- **Role:** the wall round the blades of a 550 mm rotary mower deck. It stops thrown stones and guides clippings.
- **Datum:** the blade axis and the flat deck's underside, from which the wall hangs.
- **Blades:** tips at 274.6 mm radius, edges 84 mm below the deck. Raised wings reach 20 mm above the edges.
- **Front:** open, with a curtain. The deck's front bend begins 336 mm ahead of the axis.
- **Sides:** chassis plates 292 mm to each side; the deck rises and falls between them.
- **Clippings:** must leave at the rear right, behind a curtain that spans 262 mm right to 66 mm left of the centre.
- **Ground:** 20 mm below the edges at the lowest cut.
- **Standard:** ISO 5395 asks for a wall at least 3 mm below the blades.
- **Volume:** 600 a year.

One strip of 2.66 mm S235, about 1,570 mm long, is laser cut flat and rolled into a U. A half circle of 285 mm inner radius closes the rear, 10 mm outside the blade tips. Straight sides run forward to the deck's front bend. The outside is 287.7 mm from the centre, which leaves 4.3 mm to the chassis plates.

From the blade axis back, the lower edge lies 5 mm below the blades. That passes the 3 mm asked and still clears the ground by 15 mm at the lowest cut. Toward the front it drops a further 6 mm, with a rounded corner at each end.

The outlet is a window at the rear right, 41 degrees wide and 53 mm high, about 204 mm along the wall. It starts 22 mm above the cutting edges, so the wall still stands in front of the wings. A 9 mm band above it keeps the weld to the deck unbroken. Its corners are rounded to 10 mm. Each side also has a 7 mm hole near the front.

The part in build123d (millimetres):

```python
"""Deck skirt. x forward, y to its left, z up; the blade axis stands at x = 70, y = 0, and the deck's underside lies at z = 224.96."""

from math import acos, atan2, cos, degrees, dist, radians, sin, tan
from build123d import *

def polar(r, angle, centre=(0, 0)):
    return centre[0] + r * cos(radians(angle)), centre[1] + r * sin(radians(angle))


T_SKIRT = 2.66
T_SIDE = 3.04
T_DECK = T_SIDE
R_SHEET = 3
SIDE_IN = 292
DECK_Z = 228
DECK_X = (-254, 412)
SKIRT_R = 285
DECK_UNDER, DECK_HALF = DECK_Z - T_DECK, SKIRT_R + T_SKIRT
SKIRT_Z, SKIRT_HOLE = 130, (385, 212)
SKIRT_REAR_Z = 136  # 5 under the blades (ISO 5395 asks for 3), and 15 over the ground at the lowest cut
OUTLET_ARC = (203, 244)
OUTLET_Z = (163, 216)
SPINDLE_X = 70  # the blade tips pass 67 behind the front curtain, out of reach of its flaps


def outline(*corners):
    """A face from its corners, (x, y) or (x, y, radius)."""
    turns, edges = [], []
    for before, corner, after in zip(corners[-1:] + corners[:-1], corners, corners[1:] + corners[:1]):
        p, r = Vector(*corner[:2]), corner[2] if len(corner) > 2 else 0
        u, v = (Vector(*before[:2]) - p).normalized(), (Vector(*after[:2]) - p).normalized()
        half = radians(u.get_angle(v)) / 2
        turns.append([p + u * r / tan(half), p + (u + v).normalized() * (r / sin(half) - r), p + v * r / tan(half)] if r else [p])
    for turn, following in zip(turns, turns[1:] + turns[:1]):
        if len(turn) == 3:
            edges.append(Edge.make_three_point_arc(*turn))
        if (turn[-1] - following[0]).length > 1e-6:
            edges.append(Edge.make_line(turn[-1], following[0]))
    return Face(Wire(edges))


def wraps(circles):
    """For a band round circles (centre, radius) in counter-clockwise order: the angles at which it meets and leaves each."""
    leaves = [degrees(atan2(b[1] - a[1], b[0] - a[0]) - acos((ra - rb) / dist(a, b))) for (a, ra), (b, rb) in zip(circles, circles[1:] + circles[:1])]
    return [(meets, meets + (end - meets) % 360) for meets, end in zip(leaves[-1:] + leaves[:-1], leaves)]


def band(circles, grow=0):
    """The face inside that band."""
    arcs = [[polar(r + grow, a, c) for a in (start, (start + end) / 2, end)] for (c, r), (start, end) in zip(circles, wraps(circles))]
    return Face(Wire([e for arc, after in zip(arcs, arcs[1:] + arcs[:1]) for e in (Edge.make_three_point_arc(*arc), Edge.make_line(arc[2], after[0]))]))


def cut_holes(points, d):
    """Holes in the sketch that is open."""
    for x, y in points:
        add(Face(Wire.make_circle(d / 2, Plane((x, y, 0)))), mode=Mode.SUBTRACT)


front = DECK_X[1] - T_DECK - R_SHEET
with BuildPart() as skirt:
    with BuildSketch(Plane.XY.offset(SKIRT_Z)):
        for r, mode in ((DECK_HALF, Mode.ADD), (SKIRT_R, Mode.SUBTRACT)):
            add(band([((SPINDLE_X, 0), r), ((front + r, 0), r)]), mode=mode)
    extrude(amount=DECK_UNDER - SKIRT_Z)
    with BuildSketch(Plane.XZ):  # side view
        add(outline((DECK_X[0], SKIRT_REAR_Z), (SPINDLE_X, SKIRT_REAR_Z), (front, SKIRT_Z, 12), (front, DECK_Z), (DECK_X[0], DECK_Z)))
        cut_holes([SKIRT_HOLE], 7)
    extrude(amount=SIDE_IN, both=True, mode=Mode.INTERSECT)
    with BuildSketch(Plane.XY.offset(OUTLET_Z[0])):  # the outlet
        add(outline((SPINDLE_X, 0), *[polar(2 * SKIRT_R, a, (SPINDLE_X, 0)) for a in OUTLET_ARC]))
    extrude(amount=OUTLET_Z[1] - OUTLET_Z[0], mode=Mode.SUBTRACT)
    fillet(skirt.edges(Select.LAST).filter_by(GeomType.LINE).filter_by(Plane.XY), 10)

result = skirt.part
```
